An optical encoder rides on a motor's shaft in two bearings of its own. This part holds its still half together. Heights are from the rear face of the leaf-spring mount that keeps it from turning.
- Bearings: two 6802 (15 × 24 × 5), from -1.8 to 3.2 and from 5.2 to 10.2, bonded in.
- Mount: 34 mm opening; two M3 screws from below at a radius of 31 mm, opposite each other. Elsewhere its leaves must flex freely.
- Code disc: 50 mm diameter, from 12.2 to 13.2, turning.
- Light source: 9 mm can, 7 mm high with its lens, at a radius of 19 mm, square to the line of the mount's screws. Its wires leave below.
- Circuit board: 69 mm diameter, underside at 16; three M3 screws at a radius of 30.5 mm, one in line with the light source. It should close the disc in.
- Cables pass outside a radius of 36 mm.
- 4,000 a year.

Bearings, disc and board must share one axis, which points to a turned cup: 6061, with the rim and both bearing seats cut in one chucking. The seats are 24.02 mm, 0.02 over the bearings for the bond, with a 22 mm shoulder between them. A 28 mm hub carries the lower seat down through the mount's opening.

The outside is 69 mm, like the board, which lies on the rim at 16 mm and shuts the cup. A 56 mm well leaves 3 mm round the disc, and a rim 6.5 mm wide, enough for three M3 threads.

The light source sits in a pocket 6 mm deep in the floor. Its lens then ends at 11.2, 1 mm short of the disc, and a milled slot underneath leads its wires out.

The underside is cut back by 1.2 mm except at two feet, where the M3 screws hold. Only these touch the mount, so its leaves stay free.

The model, in build123d:

```python
"""Encoder carrier. A cup that holds both bearings and the LED; the board lies on its rim and shuts the disc in."""

import math
from build123d import *

FLANGE_T = 18
FRAME_L = 156
FRAME_END_Z = FLANGE_T + FRAME_L
MOUNT_H = 17.5
MOUNT_Z, MOUNT_T = FRAME_END_Z + MOUNT_H, 0.3
LEAF_AT = (31, 33)
CARRIER_Z = MOUNT_Z + MOUNT_T
ENCODER_BEARING, ENCODER_BEARING_Z, BEARING_SHOULDER = (15, 24, 5), (190, 197), 22  # 6802
BOND = 0.02  # play of a bonded bearing seat
CARRIER_D, CARRIER_BORE, CARRIER_HUB_D = 69, 56, 28
CARRIER_FLOOR = ENCODER_BEARING_Z[1] + ENCODER_BEARING[2] - CARRIER_Z
FOOT_H, FOOT_R, FOOT_CUTTER, FOOT_ANGLE = 1.2, 27.5, 10, 16  # two feet stand on the mount's leaves
POST_R, POST_ANGLE = 30.5, 30  # the board's screws
TRACK_R = 19
LED_ANGLE = 270
LED_D = 9
LED_SEAT = 6
LEAD_SLOT, LEAD_SLOT_ANGLE = (5, 22), 230  # way out for the LED's leads
CODE_DISC = (50, 14.1, 1)
CODE_DISC_Z = 204
ARRAY, GRATING_T, READ_GAP = (8, 7, 1.7), 0.5, 0.6  # in parallel light the gap may be 0.3 to 1, and needs no shim
ENCODER_BOARD_Z = CODE_DISC_Z + CODE_DISC[2] + READ_GAP + GRATING_T + ARRAY[2]
CARRIER_H = ENCODER_BOARD_Z - CARRIER_Z
TAP_DRILL = {3: 2.5, 4: 3.3, 5: 4.2, 6: 5, 8: 6.8, 10: 8.5, 12: 10.2}
MOUNT_TAP = (3, 6.5, 8)
CARRIER_TAP = (3, 7.5, 9)


def polar(radius, angle):
    return radius * math.cos(math.radians(angle)), radius * math.sin(math.radians(angle))


def circle_of(radius, count, start=0):
    return [polar(radius, start + 360 * k / count) for k in range(count)]


def rounded(before, corner, after):
    """Start, middle and end of the arc that rounds a corner (u, v, radius); a sharp corner (u, v) stays a point."""
    here = Vector(corner[:2])
    if len(corner) < 3:
        return [here]
    back, on = ((Vector(other[:2]) - here).normalized() for other in (before, after))
    half = math.radians(back.get_angle(on)) / 2
    reach = corner[2] / math.tan(half)
    return [here + back * reach, here + (back + on).normalized() * (corner[2] / math.sin(half) - corner[2]), here + on * reach]


def figure(corners, plane=Plane.XY):
    """A closed sketch through corners (u, v) or (u, v, corner radius)."""
    arcs = [rounded(corners[k - 1], corner, corners[(k + 1) % len(corners)]) for k, corner in enumerate(corners)]
    edges = []
    for last, arc in zip(arcs[-1:] + arcs, arcs):
        edges += [Edge.make_line(last[-1], arc[0])] + ([Edge.make_three_point_arc(*arc)] if len(arc) == 3 else [])
    with BuildSketch(plane) as sketch:
        add(Face(Wire(edges)))
    return sketch.sketch


def section(*corners):
    """Half of a round piece, as (radius, z), to be revolved about z."""
    return figure(corners, Plane.XZ)


def drilled(d, depth, thread=0, thread_depth=0):
    """The room of a blind hole that runs down from z = 0, with its drill point and thread."""
    mouth = [(thread / 2, 0), (thread / 2, -thread_depth), (d / 2, -thread_depth)] if thread else [(d / 2, 0)]
    with BuildPart() as hole:
        revolve(section((0, 0), *mouth, (d / 2, -depth), (0, -depth - d / 2 * math.tan(math.radians(20)))), Axis.Z)
    return hole.part


def tapped(thread, thread_depth, depth):
    return drilled(TAP_DRILL[thread], depth, thread, thread_depth)


def on_face(spots, z, way):
    """Places for holes at (x, y) in the face at z, which looks along +z (way 1) or -z (way -1)."""
    return Locations(*[Plane((x, y, z), z_dir=(0, 0, way)) for x, y in spots])


FEET = circle_of(LEAF_AT[0], 2)
POSTS = circle_of(POST_R, 3, POST_ANGLE)


def sector(inner, outer, start, end):
    with BuildSketch() as sketch:
        with BuildLine():
            inside, outside = CenterArc((0, 0), inner, start, end - start), CenterArc((0, 0), outer, start, end - start)
            Line(inside @ 0, outside @ 0)
            Line(inside @ 1, outside @ 1)
        make_face()
    return sketch.sketch


def carrier_line():
    """From the front bearing's shoulder round the outside and back to it, as (radius, z); z = 0 lies on the spring mount."""
    front, rear = (z - CARRIER_Z for z in ENCODER_BEARING_Z)
    seat, shoulder, hub, rim, well = (d / 2 for d in (ENCODER_BEARING[1] + BOND, BEARING_SHOULDER, CARRIER_HUB_D, CARRIER_D, CARRIER_BORE))
    stop = front + ENCODER_BEARING[2]
    return [(shoulder, stop), (seat, stop), (seat, front + 0.3), (seat + 0.3, front), (hub, front), (hub, FOOT_H), (FOOT_R, FOOT_H), (FOOT_R, 0), (rim, 0),
            (rim, CARRIER_H), (well, CARRIER_H), (well, CARRIER_FLOOR), (seat + 0.3, CARRIER_FLOOR), (seat, CARRIER_FLOOR - 0.3), (seat, rear), (shoulder, rear)]


FOOT_PATH_R = CARRIER_D / 2 + 0.3 - FOOT_CUTTER / 2
LED_AT = polar(TRACK_R, LED_ANGLE)
LEAD_WAY = Pos(*LED_AT) * Rot(0, 0, LEAD_SLOT_ANGLE)

led_floor = CARRIER_FLOOR - LED_SEAT
with BuildPart() as carrier:
    revolve(section(*carrier_line()), Axis.Z)
    with BuildSketch():
        for start in (FOOT_ANGLE, 180 + FOOT_ANGLE):
            add(sector(FOOT_PATH_R - FOOT_CUTTER / 2, FOOT_PATH_R + FOOT_CUTTER / 2, start, start + 180 - 2 * FOOT_ANGLE))
        for start in (FOOT_ANGLE, -FOOT_ANGLE):
            with PolarLocations(FOOT_PATH_R, 2, start):
                Circle(FOOT_CUTTER / 2)
    extrude(amount=FOOT_H, mode=Mode.SUBTRACT)
    with on_face([LED_AT], CARRIER_FLOOR, 1):
        Hole(LED_D / 2 + 0.05, LED_SEAT)
    with BuildSketch():
        with Locations(LEAD_WAY * Pos(LEAD_SLOT[1] / 2, 0)):
            SlotCenterToCenter(*LEAD_SLOT[::-1])
    extrude(amount=led_floor + 0.3, mode=Mode.SUBTRACT)
    with on_face(FEET, 0, -1):
        add(tapped(*MOUNT_TAP), mode=Mode.SUBTRACT)
    with on_face(POSTS, CARRIER_H, 1):
        add(tapped(*CARRIER_TAP), mode=Mode.SUBTRACT)

result = carrier.part
```
